The tip wheel of a robot's flipper needs a fixed axle, and by it a fitter has to tension the flipper's belt on site with hand tools.

Distances are from the robot's middle plane. The axle stands between an inner plate at 168 mm and an outer beam at 202 mm. Each has one hole for an M6 countersunk screw, on a common line 2 mm beside the flipper's centreline. The plate is 2 mm of acetal, backed by a 6 mm aluminium beam that takes the screw's head; the outer beam is aluminium. The wheel has two ball bearings of 15 mm bore, at 171 to 176 mm and 194 to 199 mm; a loose 3 mm ring fills the space under the inner one. The wheel's centre should be adjustable by 2 mm either way along the flipper.

The ground can push with 470 N. The track's drive can put 60 N m on the belt's other wheel, at a radius of 76 mm. Water, mud and salt reach the axle. Four per robot, 120 a year.

Tensioning comes from an eccentric. The M6 thread runs right through the axle, 2 mm off its centre. When the axle is turned about its screws, the wheel's centre travels 2 mm either way along the flipper. The two screws then clamp the axle between plate and beam, so no separate lock is needed. The acetal plate creeps and the inner screw loses pull with it, so the outer screw has to hold the setting. The drive can pull the belt with 60 N m/76 mm = 0.79 kN, and in one direction of travel both runs carry that at the tip. With the ground's push this makes 2 × 790 N + 470 N = 2.05 kN, which at 2 mm from the screws asks for 4.1 N m. At a friction of 0.15 and a mean radius of 6 mm, a screw drawn to 4 kN would hold only 3.6 N m. It must be drawn to 5 kN, with about 6 N m on the key, and then holds 4.5 N m.

The shank is 15 mm in diameter for the bearings and 31 mm long. A 3 mm head of 17.6 mm diameter holds the outer bearing and fills the gap to the beam. Two flats on it, 16 mm apart, take a short open spanner. They are only 2.5 mm high, so it must be a thin one.

Beside the thread 2.5 mm of wall remains. Between its supports the axle sees at most 2.05 kN × 34 mm/4 = 17 N m. That is some 60 MPa, which is little for this steel.

Stainless 303 cuts well and rusts far less than plain steel, though salt can pit it in time. The axle is turned, the flats are milled, and the offset thread is tapped in a jig.

CAD program (FreeCAD, mm):

```python
"""Tip axle. Its thread lies off centre, at half throw: a 16 spanner on its head sets the belt's tension, and the two screws clamp it."""

import FreeCAD as App
import Part
from FreeCAD import Vector

FLIPPER_BELT = (171, 199)
TENSIONER_THROW = 2
INNER_PLATE = (166, 168)
OUTER_BEAM = (202, 212)

low, shoulder, high = INNER_PLATE[1], FLIPPER_BELT[1], OUTER_BEAM[0]

# Half section, with a 0.4 chamfer at the foot and 0.3 at the head
section = [
    (0, low),
    (7.5 - 0.4, low),
    (7.5, low + 0.4),
    (7.5, shoulder),
    (8.8, shoulder),
    (8.8, high - 0.3),
    (8.8 - 0.3, high),
    (0, high),
]
profile = Part.makePolygon([Vector(r, 0, z) for r, z in section + section[:1]])
axle = Part.Face(profile).revolve(Vector(0, 0, 0), Vector(0, 0, 1), 360)

# Flats for the 16 spanner
flat_low = shoulder + 0.5
flats = [Part.makeBox(2, 20, high - flat_low, Vector(x, -10, flat_low)) for x in (-10, 8)]

# A thread right through
thread = Part.makeCylinder(6 / 2, 40, Vector(0, TENSIONER_THROW, high - 40))

result = axle.cut(flats + [thread])
Part.show(result)
```
